An arm on the back of the thumb passes a drive's torque of up to 0.7 N m to a second, hanging link; 5,000 are made a year for a hand exoskeleton that gets hard use. Its root fits a steel tongue, 2.8 mm thick and 5 mm wide, which ends 30 mm from the drive axle and has M1.6 threads at 16.7 and 21.7 mm; the drive's nose has a radius of 12.5 mm about the same axle. The second link is 7.1 mm wide, with a heel 11.2 mm high over its joint. It turns on a 2 mm pin, 57.5 mm along the tongue's line and 10.5 mm toward the thumb, pulls with up to 13.4 N, and must be stopped when it stands 67.5° from that line.

PA6-GF30 in a channel 9.2 mm wide with 1.6 mm walls keeps the arm light and stiff. The channel opens toward the thumb, so the core draws out there, and one slide makes all cross holes.

The root stays solid round the tongue and starts at 13.6 mm, 1.1 mm clear of the nose. At its full 13.4 N, the second link's pull passes 0.7 N m / 13.4 N = 52 mm from the axle and 37 mm from the middle of the screws. Two screws 5 mm apart would each take about 13.4 N × 37 mm / 5 mm = 99 N if they held it alone. The tongue's edge therefore also bears in its slot, up to 8 mm past the middle of the screws. The screws cross the tongue and bear in both cheeks.

At the far end the channel widens to a hood, 10.8 mm outside and 7.6 mm inside at its rim. Its draft narrows it to 7.46 mm inside at the pin, which leaves 0.18 mm on each side of the second link. The hood covers the joint and stops the heel. The pin sits tight in a 1.98 mm hole, its head half sunk in a well 0.4 mm deep.

The model, in build123d:

```python
"""Thumb first link."""

import math
from functools import cache
from build123d import *

DRAFT = 1
WHEEL_T = 2.8
TONGUE_W = 5
ROOT_SCREWS = (16.7, 21.7)
TIGHT = 0.02  # the pin's plain shank in its moulded hole, which so has no play
SCREW_CLEAR = 1.8
LINK_W, LINK_CORNER, LINK_WALL, LINK_LEAN, LINK_ROOT_X, ROOT_SOLID = 9.2, 3.2, 1.6, 2, 13.4, 9.4
ROOT_BACK, ROOT_RIM = [(LINK_ROOT_X, 4.3), (20, 4.8), (31, 6.3)], [(LINK_ROOT_X, -3.4), (21, -3.4), (32, -2.7)]
ARCHES = {  # back, rim, elbow pin, heading of the hood
    "long": ([(44, 6.6), (58, 4.4), (76, -2.8), (90, -13.2), (98.6, -23.8)], [(45, -3.5), (59, -6.5), (72, -12.4), (83, -21.5), (89.2, -30)], (96, -40.7), -70),
    "ring": ([(44, 6.6), (57, 4.4), (74.4, -2.6), (87.8, -12.7), (96.1, -22.9)], [(45, -3.5), (58, -6.4), (70.4, -12.1), (80.8, -20.8), (86.7, -29.1)], (93.5, -39.8), -70),
    "little": ([(43, 5.8), (55, 2.3), (67.4, -4.4), (78, -13.1)], [(45, -4), (57, -8.3), (67, -15.2), (72.5, -21.5)], (80, -30.6), -62),
    "thumb": ([(42, 6.3), (53, 3.8)], [(41, -3.7), (48, -6.5)], (57.5, -10.5), -35)}
LINK_PULL = {"long": 59, "ring": 59, "little": 67, "thumb": 89}  # the direction in which the back leaves its mould
HOOD_W, HOOD_CORNER = 10.8, 3.8
HOOD_STEP = {"long": (-3.6, 10.8), "ring": (-3.6, 10.8), "little": (-3.6, 10.8), "thumb": (0.6, 11.3)}  # where the hood begins on the back
HOOD_FOOT = {"long": -4.8, "ring": -4.8, "little": -4.8, "thumb": -7.8}  # and on the rim
HOOD_BACK = [(4, 11.4), (7.3, 10.9), (10.5, 9.8), (13.8, 7.7), (17, 4.6)]  # along and across the link, from the pin
HOOD_MOUTH = [(5.4, -3), (7.4, -1.9), (9.6, 0.9), (13, 4), (15.6, 7.4)]
HOOD_RIM, LINK_BACK, HOOD_SEAM = -2.9, 9.5, (0.3, 0.15)  # a fine seam runs over a finger's hood: width, depth
ROOT_SEAT_Z, ROOT_WELL, ROOT_SCREW_L = 3, 3.7, 6  # the screws pass the tongue and bear in both cheeks
PIN_D = 2
ELBOW_SEAT_Z = 4.9
ELBOW_WELL = 4.2


def polar(r, degrees):
    return Vector(r * math.cos(math.radians(degrees)), r * math.sin(math.radians(degrees)))


def tan(degrees):
    return math.tan(math.radians(degrees))


def pin(at, d, z0, z1):
    return Solid.make_cylinder(d / 2, abs(z1 - z0), Plane((*at, z0), z_dir=(0, 0, z1 - z0)))


def wedge(half, low, high, length=200):
    """All that lies between two drafted sides, which are half from the middle plane at y = 0 and close in toward +y."""
    with BuildPart() as part:
        with BuildSketch(Plane.YZ):
            Polygon(*[(y, s * (half - y * tan(DRAFT))) for y, s in ((low, -1), (high, -1), (high, 1), (low, 1))], align=None)
        extrude(amount=length / 2, both=True)
    return part.part


def hump(plane, low, high, half, corner, lean):
    """A section with a round back at x = high and two sides that lean in; half is its half width at x = 0."""
    points = [(x, s * (half - x * tan(lean))) for x, s in ((low, -1), (high, -1), (high, 1), (low, 1))]
    face = Face(Wire.make_polygon(points))
    return plane * face.fillet_2d(corner, face.vertices().sort_by(Axis.X)[2:])


def across(at, toward):
    """The plane of a section: its x points toward the link's back, its y along the pins."""
    toward = Vector(toward).normalized()
    return Plane(at, x_dir=toward, z_dir=toward.cross(Vector(0, 0, 1)))


def hood_frame(kind):
    return Pos(*ARCHES[kind][2]) * Rot(0, 0, ARCHES[kind][3])


def arch(kind):
    """Points of the back and of the rim, from the root into the hood."""
    back, rim = ARCHES[kind][:2]
    end = lambda u, v: (hood_frame(kind) * Pos(u + 3, v)).position
    return [*ROOT_BACK, *back, end(HOOD_STEP[kind][0], LINK_BACK)], [*ROOT_RIM, *rim, end(HOOD_FOOT[kind], HOOD_RIM)]


@cache
def first_link_body(kind, wall=0.0):
    """Arch and hood as one solid; with a wall, the room inside them, which runs out past rim and mouth."""
    back, rim = (Edge.make_spline([Vector(p) for p in points]) for points in arch(kind))
    start = (ROOT_SOLID + wall) / rim.length if wall else 0  # the root stays solid round the tongue
    slant = 5.5 / back.length if wall else 0  # so that the core draws out
    sections, hood = [], []
    for k in range(12):
        t = start + (1 - start) * k / 11
        u = t + slant * (1 - k / 11) ** 3
        low, high = rim @ t, back @ u + (back % u).cross(Vector(0, 0, wall))
        sections.append(hump(across(low, high - low), -1.5 - wall, (high - low).length, LINK_W / 2 - wall, LINK_CORNER - wall, LINK_LEAN))
    crown, foot = Edge.make_spline([Vector(p) for p in (HOOD_STEP[kind], *HOOD_BACK)]), HOOD_FOOT[kind] + wall
    for k in range(8):
        t = (wall + (crown.length - wall) * k / 7) / crown.length
        low, high = Vector(foot + (HOOD_BACK[-1][0] - foot) * k / 7, HOOD_RIM), crown @ t - Vector(0, wall / (crown % t).X)
        hood.append(hood_frame(kind) * hump(across(low, high - low), -3 - wall, (high - low).length, HOOD_W / 2 - wall, HOOD_CORNER - wall, 1.2 * DRAFT))
    return Solid.make_loft([s.outer_wire() for s in sections]).fuse(Solid.make_loft([s.outer_wire() for s in hood]))


def first_link_trim(kind):
    """All that lies beyond the rim, the hood's mouth and the root's end."""
    mouth = [(hood_frame(kind) * Pos(*p)).position for p in HOOD_MOUTH]
    rim = [Vector(p) for p in arch(kind)[1]]
    rim[0] += Vector(0.2, 0)
    along, down = polar(1, LINK_PULL[kind] - 90), polar(-90, LINK_PULL[kind])
    top = Vector(ROOT_BACK[0]) + Vector(0.2, 1)
    with BuildPart() as trim:
        with BuildSketch():
            with BuildLine():
                Spline(*rim)
                Line(rim[-1], mouth[0])
                Spline(*mouth)
                Polyline(mouth[-1], mouth[-1] + along * 40, mouth[-1] + along * 40 + down, top - along * 40 + down, top - along * 40, top, rim[0])
            make_face()
        extrude(amount=30, both=True)
    return trim.part


def hood_seam(kind):
    crown = [Vector(p) for p in (HOOD_STEP[kind], *HOOD_BACK)]
    with BuildPart() as seam:
        with BuildSketch(Plane(hood_frame(kind))):
            with BuildLine():
                floor = Spline(*[p - Vector(0, HOOD_SEAM[1]) for p in crown])
                Polyline(floor @ 1, floor @ 1 + Vector(2, 10), floor @ 0 + Vector(-1, 3), floor @ 0 - Vector(1, 0), floor @ 0)
            make_face()
        extrude(amount=HOOD_SEAM[0] / 2, both=True)
    return seam.part


def tongue_slot(margin=0.0):
    with BuildPart() as slot:
        with BuildSketch():
            Polygon((8, -8), (34, -8), (34, TONGUE_W / 2 + 0.05 + margin), (8, TONGUE_W / 2 + 0.05 + margin), align=None)
        extrude(amount=5, both=True)
        add(wedge(WHEEL_T / 2 + 0.1 + margin, -10, 10), mode=Mode.INTERSECT)
    return slot.part


def first_link_cores(kind):
    """The side cores: wells and holes of the two root screws, and of the elbow pin."""
    elbow = ARCHES[kind][2]
    root = [pin((x, 0), ROOT_WELL, ROOT_SEAT_Z, 30).fuse(pin((x, 0), SCREW_CLEAR, ROOT_SEAT_Z, ROOT_SEAT_Z - ROOT_SCREW_L - 0.5)) for x in ROOT_SCREWS]
    return [*root, pin(elbow, ELBOW_WELL, ELBOW_SEAT_Z, 30).fuse(pin(elbow, PIN_D - TIGHT, ELBOW_SEAT_Z, -7))]


kind = "thumb"

outside, cuts = first_link_body(kind), [first_link_trim(kind), first_link_body(kind, LINK_WALL), tongue_slot(), *first_link_cores(kind)]
cuts += [] if kind == "thumb" else [hood_seam(kind)]
with BuildPart() as link:
    add(outside)
    for cut in cuts:
        add(cut, mode=Mode.SUBTRACT)

result = link.part
```
